An enclosed toggle clamp needs 2,400 a year of the part that turns its links' push into torque on the clamping arm, up to 1,000 N m now and then and 300 N m each cycle. Measured from the links' mid-plane, it runs in 25.4 mm full-complement needle bearings centred 12.65 mm to each side, between thrust washers 8.2 mm apart, and through a 25 × 2.65 O-ring at 20.7 mm; the arm, with an octagonal bore 23 mm across flats and up to 25 mm thick, slips on by hand between 25 and 52 mm and must then sit without play. The links' 16 mm pin turns at 32 mm radius in a bush 18 mm outside and 8 mm long, a stop bears on the crank's back 37 mm out and 16 mm off its centreline, and the housing leaves 49 mm of radius.

At 1,000 N m the pin pushes with 31 kN, too much for a key in so thin a crank, so shaft and crank are one forging. The crank is 8 mm thick and 32 mm wide. Where it leaves the journal it sees 31.25 kN × 19.3 mm over 1,365 mm³, about 440 MPa. It reaches 47 mm, which leaves 6 mm of steel beyond the bush.

The forging is 50CrMo4, hardened and tempered to 40 HRC. The journals are the needles' inner race, so they alone are induction-hardened, to 58 HRC, and ground to 25.39 mm. The arm's end stays at 40 HRC and tough, because it has to spread. Four 1.2 mm slits, 15 mm deep, run through the middles of flats, and a taper plug in an Rp 1/4 thread opens them against the arm's bore; the inner 12 mm of the seat stays a slip fit. The flats run out at 30 degrees, so the O-ring rides up without meeting an edge.

Taken as solid, the octagon has a torsion modulus of 0.185 × 23³, or 2,251 mm³, and sees about 444 MPa in shear at 1,000 N m, and more where bored and slit. Case-hardened 16MnCr5 would miss the 1,000: its core yields at about 590 MPa in tension, which is 340 MPa in shear, so the seat would begin to twist for good at about 770 N m. 50CrMo4 at 40 HRC yields at 1,000 MPa or more, which is 577 MPa in shear. That leaves about 30% in hand where the seat is solid, but less where bored and slit, so that still needs a proof test.

CAD program (build123d, mm):

```python
"""Crank shaft, of 50CrMo4 at 40 HRC. Shaft along z with its crank toward +x. The crank is symmetric, so the shaft goes in either way round."""

import math
from build123d import *

CRANK = 32                            # crank radius
RP_1_4 = (13.16, 1.337, 11.5)
INCH = 25.4
LEAD_IN = 0.4                         # chamfer at the mouths of holes
DRILL_POINT = 140
JOURNAL_D = INCH
CRANK_W, CRANK_T, CRANK_TIP, CRANK_R = 32, 8, 47, 8
SHAFT_BACK, SEAT_FROM, SHAFT_END = -18.5, 25, 52
SEAT_AF, SLIT_W, SLIT_DEPTH = 23, 1.2, 15                   # octagonal arm seat
SEAT_RAMP = 30                                              # the flats run out at this angle, so the O-ring rides up on the journal
EXPANDER_THREAD = 15
EXPANDER_DRILL = 19
RACE_PLAY, JOURNAL_FILLET, SHAFT_CHAMFER = 0.01, 0.8, 0.8   # races under needles are induction-hardened to 58 HRC and ground to h6
CRANK_EYE = 18


def tan(degrees):
    return math.tan(math.radians(degrees))


def outline(corners, plane=Plane.XY):
    """A polygon from corners (x, y) or (x, y, radius)."""
    with BuildSketch(plane) as sketch:
        Polygon(*[corner[:2] for corner in corners], align=None)
        for x, y, *radius in corners:
            if radius and radius[0]:
                fillet(sketch.vertices().sort_by_distance((x, y, 0))[0], radius[0])
    return sketch.sketch


def section(*points):
    """Half section (radius, z) of a round piece."""
    return outline(points, Plane.XZ)


def hole_tool(*steps, point=True, lead=LEAD_IN):
    """A stepped hole down from z = 0, steps (diameter, depth), with a lead-in and the drill's point."""
    points, top = [(0, 0), (steps[0][0] / 2 + lead, 0)], lead
    for diameter, depth in steps:
        points += [(diameter / 2, -top), (diameter / 2, -depth)]
        top = depth
    with BuildPart() as tool:
        revolve(section(*points, (0, -top - point * steps[-1][0] / 2 / tan(DRILL_POINT / 2))), Axis.Z)
    return tool.part


CRANK_OUTLINE = [(-CRANK_W / 2, CRANK_W / 2, CRANK_W / 2), (-CRANK_W / 2, -CRANK_W / 2, CRANK_W / 2),
                 (CRANK_TIP, -CRANK_W / 2, CRANK_R), (CRANK_TIP, CRANK_W / 2, CRANK_R)]
JOURNAL_R = (JOURNAL_D - RACE_PLAY) / 2

with BuildPart() as shaft:
    revolve(section((0, SHAFT_BACK), (JOURNAL_R - SHAFT_CHAMFER, SHAFT_BACK), (JOURNAL_R, SHAFT_BACK + SHAFT_CHAMFER),
                    (JOURNAL_R, SHAFT_END - SHAFT_CHAMFER), (JOURNAL_R - SHAFT_CHAMFER, SHAFT_END), (0, SHAFT_END)), Axis.Z)
    with BuildSketch():
        Circle(CRANK_W / 2)
        add(outline([(0, CRANK_W / 2), (0, -CRANK_W / 2), *CRANK_OUTLINE[2:]]))
    extrude(amount=CRANK_T / 2, both=True)
    fillet(shaft.edges(Select.NEW).filter_by(GeomType.CIRCLE), JOURNAL_FILLET)
    with Locations(Pos(CRANK, 0, -CRANK_T / 2) * Rot(180, 0, 0)):
        add(hole_tool((CRANK_EYE, CRANK_T)), mode=Mode.SUBTRACT)
    # Eight flats, each with its run-out
    flat = section((SEAT_AF / 2, SHAFT_END + 1), (SEAT_AF / 2, SEAT_FROM), (SEAT_AF / 2 + 2, SEAT_FROM - 2 / tan(SEAT_RAMP)),
                   (SEAT_AF / 2 + 2, SHAFT_END + 1))
    for k in range(8):
        extrude(flat.rotate(Axis.Z, 45 * k), SEAT_AF / 2, both=True, mode=Mode.SUBTRACT)
    with Locations((0, 0, SHAFT_END)):
        add(hole_tool((RP_1_4[0], EXPANDER_THREAD), (RP_1_4[2], EXPANDER_DRILL)), mode=Mode.SUBTRACT)
    with BuildSketch(Plane.XY.offset(SHAFT_END)):
        for angle in (45, 135):
            Rectangle(2 * JOURNAL_D, SLIT_W, rotation=angle)
    extrude(amount=-SLIT_DEPTH, mode=Mode.SUBTRACT)

result = shaft.part
```
